The first moving link of a small floss-handling arm joins two parallel axes 200 mm apart. At the first, a shaft with a 10.97 mm square, its corners turned to 15 mm, enters by 7.5 mm and drives with up to 14 N m; a 32 mm cap has two M3 screws 22 mm apart along the link. Two fixed 6 mm pins, 34 mm from this axis at -97 and 187 degrees, must stop the link just beyond -50 and 140 degrees. A 4 × 2 mm magnet sits 36 mm along the link's rear face. At the second axis a gearbox housing hangs behind on four M3 screws on a 28 mm circle. Its 21 mm bearing stands 2 mm proud, a 20 × 3 mm seal sits in front, and a 4 mm stop pin (16 mm toward the first axis) and a sensor's M5 nose (22 mm to the side that leads as the angle grows), which screws into the link without a nut, need holes. A 62 × 56 mm pod has two M3 screws 55 mm apart along the link. Air is sugary; 300 a year.

Everything mounts on two parallel faces, so the link is a flat plate of 6061-T6, milled in two set-ups. The 8 mm thickness holds the bearing's 2 mm seat and the seal's 3 mm seat with a 3 mm land between them.

The square is broached to 11 mm. At peak torque the pressure at the edge of its flats is 14,000 / (4 × 7.5 × 5.12² / 3) = 53 MPa, which the alloy bears. Bending is slight: 6 MPa across the 42 mm root, even with the square cut out.

The root is rounded to 21 mm and the sides taper to 34 mm. Near the first axis these sides are the faces that meet the two stop pins, so no extra lugs are needed. The far end widens to 62 × 56 mm, the pod's own size, and closes it. Screw heads are countersunk flush because the next link passes in front. A coat keeps sugar off the metal.

CAD program (build123d, mm):

```python
"""Upper link."""

import math
from itertools import product as combinations
from build123d import *

CUT = Mode.SUBTRACT
UP = (0, 0, 1)
DOWN = (0, 0, -1)


def grid(*values):
    return list(combinations(*(v if isinstance(v, (list, tuple, range)) else (v,) for v in values)))


def both(half, middle=0):
    return middle - half, middle + half


def polar(radius, angle):
    return radius * math.cos(math.radians(angle)), radius * math.sin(math.radians(angle))


def circle(diameter, count, z=0, start=0):
    return [(*polar(diameter / 2, start + 360 * k / count), z) for k in range(count)]


def facing(way, points):
    """Seats at the points, with their z along way: a screw's head lies on that side."""
    return [Plane(p, z_dir=way).location for p in points]


def on(frames, seats):
    """The seats, carried by each of the frames."""
    return [f * s for f in (frames if isinstance(frames, list) else [frames]) for s in seats]


def moved(seats, z):
    return [s * Pos(0, 0, z) for s in seats]


def about(centre, width, height):
    return *both(width / 2, centre[0]), *both(height / 2, centre[1])


CLEAR = {3: 3.4, 4: 4.5, 5: 5.5, 6: 6.6, 8: 9}
UPPER_LENGTH = 200
RANGE = {"shoulder": (-50, 140), "elbow": (-85, 115), "wrist": (-110, 110)}
LINK_T = 8
ROOT_R = 21
NECK = 17
PAD = (62, 56)
PAD_R = 14
BEARINGS = {"6002": (15, 32, 9, 20.4), "6801": (12, 21, 5, 14.9), "6800": (10, 19, 5, 12.9), "6201": (12, 32, 10, 18.4)}  # bore, outside, width, inner ring
LARGE = dict(bearing="6002", span=9, case=60, housing=65, length=45, collar=26, square=11, end=5, key=(5, 16, 2.3), bolt=5, pcd=52, pilot=40, pilot_h=3, shaft=14, out=25, sensor=36, spacer=20, seal=(26, 4))
SMALL = dict(bearing="6801", span=15, case=36, housing=36, length=24, collar=17, square=9, end=4, key=(2, 10, 1), bolt=3, pcd=28, pilot=22, pilot_h=2, shaft=8, flat=3.5, out=20, sensor=22, spacer=14, seal=(20, 3))
JOINTS = {"shoulder": LARGE, "elbow": SMALL, "wrist": SMALL}
SEAT = 2
STOP_R, STOP_PIN, STOP_GROOVE, STOP_GRIP = 16, 4, (5, 2.5), 0.03  # elbow and wrist: a pin in an arc groove
BUFFER_R, BUFFER_PIN, BUFFER_ANGLE = 34, 6, 47  # shoulder: two pins that the link's edges meet just past its range
CAP_H = 10
CAP_PCD = 22
POD_WALL = 2
POD_BOSS = 27.5


def gearbox_seats(size, z=LINK_T):
    return facing(UP, circle(size["pcd"], 4, z, 45))


def sensor_seat(size):
    return facing(UP, [(0, size["sensor"], LINK_T)])


def magnet_seat(size):
    return facing(UP, [(size["sensor"], 0, 0)])


def stop_seats(joint):
    low, high = RANGE[joint]
    return facing(UP, [(*polar(BUFFER_R, a), 0) for a in (low - BUFFER_ANGLE, high + BUFFER_ANGLE)] if joint == "shoulder" else [(-STOP_R, 0, 0)])


def stop_bore(joint):
    return (BUFFER_PIN if joint == "shoulder" else STOP_PIN) - STOP_GRIP


CAP_SEATS, POD_SEATS = facing(UP, grid(both(CAP_PCD / 2), 0, CAP_H - 2)), facing(DOWN, grid(both(POD_BOSS), 0, -POD_WALL))


def corner_points(corners):
    """Where each corner's rounding begins, its middle and its end. A corner is (x, y), (x, y, radius) or (x, y, -chamfer)."""
    result = []
    for k, corner in enumerate(corners):
        p, r = Vector(*corner[:2]), corner[2] if len(corner) > 2 else 0
        if not r:
            result.append((p, None, p))
            continue
        a, b = ((Vector(*corners[(k + s) % len(corners)][:2]) - p).normalized() for s in (-1, 1))
        half = math.radians(a.get_angle(b)) / 2
        back = r / math.tan(half) if r > 0 else -r
        result.append((p + a * back, p + (a + b).normalized() * r * (1 / math.sin(half) - 1) if r > 0 else None, p + b * back))
    return result


def outline(corners):
    """The face inside the corners."""
    points, edges = corner_points(corners), []
    for (start, mid, end), following in zip(points, points[1:] + points[:1]):
        if (end - start).length > 1e-6:
            edges.append(Edge.make_three_point_arc(start, mid, end) if mid is not None else Edge.make_line(start, end))
        if (following[0] - end).length > 1e-6:
            edges.append(Edge.make_line(end, following[0]))
    return Face(Wire(edges))


def rect(box, r=0):
    return [(box[0], box[2], r), (box[1], box[2], r), (box[1], box[3], r), (box[0], box[3], r)]


def centred(width, height, r=0, at=(0, 0)):
    return rect(about(at, width, height), r)


def disc(d, at=(0, 0)):
    return Face(Wire(Edge.make_circle(d / 2, Plane((*at, 0)))))


def slab(sketches, z0, z1, plane=Plane.XY, mode=Mode.ADD):
    """Extrudes a sketch, or a list of them, from z0 to z1 over the plane."""
    many = sketches if isinstance(sketches, list) and not isinstance(sketches[0], tuple) else [sketches]
    faces = [plane.offset(z0) * (s if isinstance(s, Face) else outline(s)) for s in many]
    extrude(faces, amount=abs(z1 - z0), dir=plane.z_dir * math.copysign(1, z1 - z0), mode=mode)


def rod(d, z0, z1, at=(0, 0), plane=Plane.XY, mode=Mode.ADD):
    slab(disc(d, at), z0, z1, plane, mode)


def holes(seats, d, depth=8, above=3, mode=CUT):
    with Locations(*moved(seats, -depth)):
        Cylinder(d / 2, depth + above, align=(Align.CENTER, Align.CENTER, Align.MIN), mode=mode)


def countersunk(seats, d, depth=LINK_T):
    head = 2.24 * d / 2
    tool = Solid.revolve(Plane.XZ * outline([(0, 0), (head, 0), (CLEAR[d] / 2, CLEAR[d] / 2 - head), (CLEAR[d] / 2, -depth), (0, -depth)]), 360, Axis.Z)
    with Locations(*seats):
        add(tool, mode=CUT)


def carrier_features(joint, x=0):
    """On the link that carries a joint's drive: the seats of bearing and seal, the gearbox screws, the stop pin and the home sensor."""
    size, at = JOINTS[joint], Pos(x, 0, 0)
    rod(BEARINGS[size["bearing"]][1], 0, SEAT, (x, 0), mode=CUT)
    rod(size["spacer"] + 2.5, 0, LINK_T, (x, 0), mode=CUT)
    rod(size["seal"][0], LINK_T - size["seal"][1], LINK_T, (x, 0), mode=CUT)
    countersunk(on(at, gearbox_seats(size)), size["bolt"])
    holes(on(at, stop_seats(joint)), stop_bore(joint), 0, LINK_T)
    holes(on(at, sensor_seat(size)), 5)


def stop_arc(joint):
    return 180 - RANGE[joint][1], RANGE[joint][1] - RANGE[joint][0]


def root_features(joint):
    """On the link that a joint moves: the driving square, the stop groove and the magnet's pocket."""
    size, (start, sweep) = JOINTS[joint], stop_arc(joint)
    slab(centred(size["square"], size["square"]), 0, LINK_T, mode=CUT)
    if size is SMALL:
        with BuildSketch() as groove:
            SlotArc(Edge.make_three_point_arc(*(polar(STOP_R, start + sweep * k / 2) for k in range(3))), STOP_GROOVE[0])
        extrude(groove.sketch, amount=STOP_GROOVE[1], dir=UP, mode=CUT)
    holes(magnet_seat(size), 4.1, 0, 2)


length = UPPER_LENGTH
moved_by = "shoulder"
carries = "elbow"

x0, x1, half = length - PAD[0] / 2, length + PAD[0] / 2, PAD[1] / 2
edge = [(-ROOT_R, -ROOT_R, ROOT_R), (ROOT_R, -ROOT_R, 100), (x0, -NECK, 4), (x0, -half, 6), (x1, -half, PAD_R)]
with BuildPart() as p:
    slab(edge + [(x, -y, r) for x, y, r in edge[::-1]], 0, LINK_T)
    root_features(moved_by)
    holes(moved(CAP_SEATS, LINK_T - CAP_H + 2), 3)
    carrier_features(carries, length)
    holes(on(Pos(length, 0, 0), POD_SEATS), 3, POD_WALL + LINK_T)

result = p.part
```
